Please design the hard stop for a powered elbow. Two go into each arm, one on each side, so 200 a year.

It stands in a 5.0 mm hole in the aluminium housing, countersunk to 5.4 mm at its mouth, 21.5 mm from the elbow axis and parallel to it. Take the housing's outer face as zero. Inward, the wall is 5 mm thick on one side of the arm and 6 mm on the other, and a gear turns behind it. Outward, an aluminium strap swings past. Its curved groove, 6.6 mm wide, is open from 0.5 mm and has its floor at 3.5 mm. The groove's ends are placed for a contact diameter of 6 mm.

The worst load is 13 N m about the elbow, taken by one stop. The pin must never work loose or sink in. It meets sweat and some rain.

At 21.5 mm from the axis, 13 N m becomes 605 N across the pin. It is turned from stainless 303, which resists sweat and cuts cleanly.

The shank is 5.03 mm, a press fit of 0.03 mm in the hole, with a 0.4 mm chamfer to start it straight. At 4.5 mm long it ends at least 0.5 mm short of the wall's inner face, clear of the gear. The head is 6 mm, as the groove wants. Its shoulder seats on the housing, so the pin goes in to a set depth and cannot sink under knocks.

The head stands out 3 mm, 0.5 mm short of the groove's floor. The strap then pushes about 1.6 mm from the housing, and the hole grips the shank only below the countersink, 0.2 mm further in. Bending there is 605 × 1.8 / 12.5 = 87 MPa, well inside what 303 stands.

CAD program (OpenSCAD, mm):

```openscad
// Stop pin.

$fn = 96;

STOP_PIN_D = 6;
STOP_PIN_OUT = 3;
STOP_PIN_HOLE = 5;
STOP_PIN_L = 4.5;
STOP_PIN_SHANK = STOP_PIN_HOLE + 0.03;

SHANK_CHAMFER = 0.4;
HEAD_CHAMFER = 0.3;

// A stop pin is pressed in up to its head.
module pin_profile(shank) {
    polygon([
        [0, -shank],
        [STOP_PIN_SHANK / 2 - SHANK_CHAMFER, -shank],
        [STOP_PIN_SHANK / 2, -shank + SHANK_CHAMFER],
        [STOP_PIN_SHANK / 2, 0],
        [STOP_PIN_D / 2, 0],
        [STOP_PIN_D / 2, STOP_PIN_OUT - HEAD_CHAMFER],
        [STOP_PIN_D / 2 - HEAD_CHAMFER, STOP_PIN_OUT],
        [0, STOP_PIN_OUT]
    ]);
}

rotate_extrude()
    pin_profile(STOP_PIN_L);
```
